After a robot's display is bolted on through the sides of its torso, the holes on the left side must disappear under a cover that can be taken off again. Heights are from the floor.
- Torso, as half width / back / front from the centre: 123/-88/100 at 830, 103/-74/86 at 890, 96/-69/82 at 950, 103/-73/90 at 1020, 121/-83/106 at 1090. Sections are slightly squared ovals.
- To be hidden: 25 mm holes at 866 and 910, 22 ahead of the centre, and a screw at 950, 6.5 ahead.
- Above 1040 the arm's root leaves 3.2 mm over the torso's skin.
- The leg shell's rim lies below 770.
- No screws may show; the cover carries no load but a touch.
- 100 a year, painted.

Only looks and access matter here, so a thin skin that copies the torso is enough. It is thermoformed ABS, 2.5 mm thick, trimmed and painted. It lies on 0.2 mm of double-sided tape, which peels off for service. Together that is 2.7 mm, leaving 0.5 mm under the arm's root. The root overlaps the top of the cover, so for service the arm comes off first, and then the cover.

It runs from 798 to 1116 mm, well past the holes, so that it reads as a panel of the body and not as a patch. At the waist it wraps round front and back until 60 mm from the centre plane. There the surface still leans about 27° to the sideways draw, so the sheet comes off its form. The edge swings outward above and below the waist in one smooth curve. There are no clips or bosses, which a formed sheet couldn't carry.

The model, in CadQuery:

```python
"""Left flank."""

import math
import cadquery as cq

GLUE = 0.2
TORSO_ROWS = [(636, 124, -101, 118, 2.2), (710, 137, -109, 122, 2.25), (770, 139, -105, 115, 2.3), (830, 123, -88, 100, 2.35), (890, 103, -74, 86, 2.4), (950, 96, -69, 82, 2.4),
              (1020, 103, -73, 90, 2.45), (1090, 121, -83, 106, 2.5), (1150, 137, -86, 112, 2.5), (1198, 140, -73, 103, 2.6), (1225, 123, -53, 89, 2.6), (1239, 88, -29, 73, 2.6)]
FLANK_LOW, FLANK_TOP, FLANK_WALL = 798, 1116, 2.5
FLANK_EDGE = [(112, 790), (85, 832), (67, 889), (60, 947), (64, 1026), (76, 1075), (92, 1103), (122, 1122)]


def smooth(knots, rows):
    """A cubic spline through rows of numbers at the knots: gives the row at any place between them."""
    count, steps = len(knots), [b - a for a, b in zip(knots, knots[1:])]
    rates = [[(v - u) / h for u, v in zip(a, b)] for a, b, h in zip(rows, rows[1:], steps)]
    slopes = [[0.0] * len(rows[0]) for _ in knots]
    for _ in range(60):
        for k in range(1, count - 1):
            g, h = steps[k - 1], steps[k]
            slopes[k] = [(h * (3 * p - a) + g * (3 * q - b)) / (2 * (g + h)) for p, q, a, b in zip(rates[k - 1], rates[k], slopes[k - 1], slopes[k + 1])]
        slopes[0] = [(3 * p - b) / 2 for p, b in zip(rates[0], slopes[1])]
        slopes[-1] = [(3 * p - a) / 2 for p, a in zip(rates[-1], slopes[-2])]

    def row(s):
        k = sum(knot <= s for knot in knots[1:-1])
        t, h = (s - knots[k]) / steps[k], steps[k]
        return [(1 + 2 * t) * (1 - t) ** 2 * a + t * (1 - t) ** 2 * h * p + t * t * (3 - 2 * t) * b + t * t * (t - 1) * h * q for a, b, p, q in zip(rows[k], rows[k + 1], slopes[k], slopes[k + 1])]
    return row


def loop(points):
    return cq.Wire.assembleEdges([cq.Edge.makeSpline(points, periodic=True, parameters=list(range(len(points) + 1)))])


def oval_point(row, turn):
    """A point of a level section (z, x, half width, back, front, fullness); fullness 2 is an ellipse, more is squarer."""
    (z, x, half, back, front, full), c, s = row, math.cos(math.radians(turn)), math.sin(math.radians(turn))
    r = (abs(c) ** full + abs(s) ** full) ** (-1 / full)
    return cq.Vector(x + half * r * c, (back + front + (front - back) * r * s) / 2, z)


class Column:
    """An upright body that flows through level sections."""

    def __init__(self, rows, step):
        knots = [0]
        for a, b in zip(rows, rows[1:]):
            knots.append(knots[-1] + math.dist((a[0], a[2]), (b[0], b[2])))
        self.path, self.length, self.step = smooth(knots, rows), knots[-1], step

    def row(self, s, inset):
        (z, x, half, back, front, full), (dz, _, dh, db, df, _) = self.path(s), [b - a for a, b in zip(self.path(s - 0.5), self.path(s + 0.5))]
        sink = math.sin(math.atan2(-(dh + (df - db) / 2) / 2, dz))
        side, rear, fore = (inset * (math.hypot(dz, d) + d * sink) / dz for d in (dh, -db, df))
        return z - inset * sink, x, half - side, back + rear, front - fore, full

    def find(self, z, inset):
        a, b = -20, self.length + 6
        for _ in range(50):
            a, b = ((a + b) / 2, b) if self.row((a + b) / 2, inset)[0] < z else (a, (a + b) / 2)
        return a

    def body(self, inset, low, high):
        """The solid between two heights, a wall inside the skin."""
        first, last = self.find(low, inset), self.find(high, inset)
        count = max(round((last - first) / self.step), 3)
        rows = [self.row(first + (last - first) * k / count, inset) for k in range(count + 1)]
        return cq.Workplane(obj=cq.Solid.makeLoft([loop([oval_point(row, 360 * (k + 3.5) / 28) for k in range(28)]) for row in rows]))


TORSO = Column([(row[0], 0, *row[1:]) for row in TORSO_ROWS], 20)


def flank_side():
    """Seen from behind, all that lies outside a flank's edge."""
    return (
        cq.Workplane("XZ")
        .spline(FLANK_EDGE)
        .lineTo(150, FLANK_EDGE[-1][1])
        .lineTo(150, FLANK_EDGE[0][1])
        .close()
    )


def make_right_flank():
    """A cover over the holes through which the display is bolted on."""
    return (
        TORSO.body(-GLUE - FLANK_WALL, FLANK_LOW, FLANK_TOP)
        .cut(TORSO.body(-GLUE, FLANK_LOW - 10, FLANK_TOP + 10))
        .intersect(flank_side().extrude(150, both=True))
    )


result = make_right_flank().mirror("YZ")
```
